A bevel pinion with a 25 mm shank runs in two 6005 ball bearings, whose outer rings are held 14 mm apart in their housing; this part keeps the inner rings, 32 mm across at their shoulders, at the same distance. A lock nut on the shank clamps the gear's hub, both rings and this part together, and the gear adds up to 0.3 kN of thrust. It turns with the shank in grease and oil at up to 300 rpm, and 150 are needed a year.

If this ring is longer or shorter than the gap between the outer rings, clamping the rings loads the balls sideways. So the 14 mm length and the squareness of the two faces are what count, and both faces are finished to length after parting off.

The bore is 25.2 mm, which slides over the shank and leaves the centring to the bearings. The outside is 31 mm, 1 mm less than the inner rings' shoulders, so it can't rub on a seal. That leaves a wall of 2.9 mm and 227 mm² of face, on which the gear's thrust is only about 1.3 MPa. The nut presses much harder: tightened with 50 N m it clamps with about 10 kN, or 44 MPa, which is still far below the steel's yield. The outer edges have a 0.3 mm chamfer.

I turn it from tube in free-cutting steel, which is stiff under the nut and cuts cleanly.

The part in build123d (millimetres):

```python
"""Pinion inner spacer."""

from build123d import *

B6005 = (25, 47, 12, 32)
PINION_HUB = 31
PINION_SPACER = 14


def outline(points, plane=Plane.XY, radius=0):
    with BuildSketch(plane) as sketch:
        Polygon(*points, align=None)
        if radius:
            fillet(sketch.vertices(), radius)
    return sketch.sketch


def turned(profile):
    """Revolves (radius, z) points about z."""
    revolve(outline(profile, Plane.XZ), Axis.Z)


def ring(bore, outside, low, high, lead=0):
    """The section of a ring, with a lead-in at its outer edges."""
    r, big = bore / 2, outside / 2
    return [(r, low), *([(big - lead, low), (big, low + lead), (big, high - lead), (big - lead, high)] if lead else [(big, low), (big, high)]), (r, high)]


def make_ring(bore, outside, high, lead=0):
    with BuildPart() as part:
        turned(ring(bore, outside, 0, high, lead))
    return part.part


PINION_INNER = (B6005[0] + 0.2, PINION_HUB)

result = make_ring(*PINION_INNER, PINION_SPACER, 0.3)
```
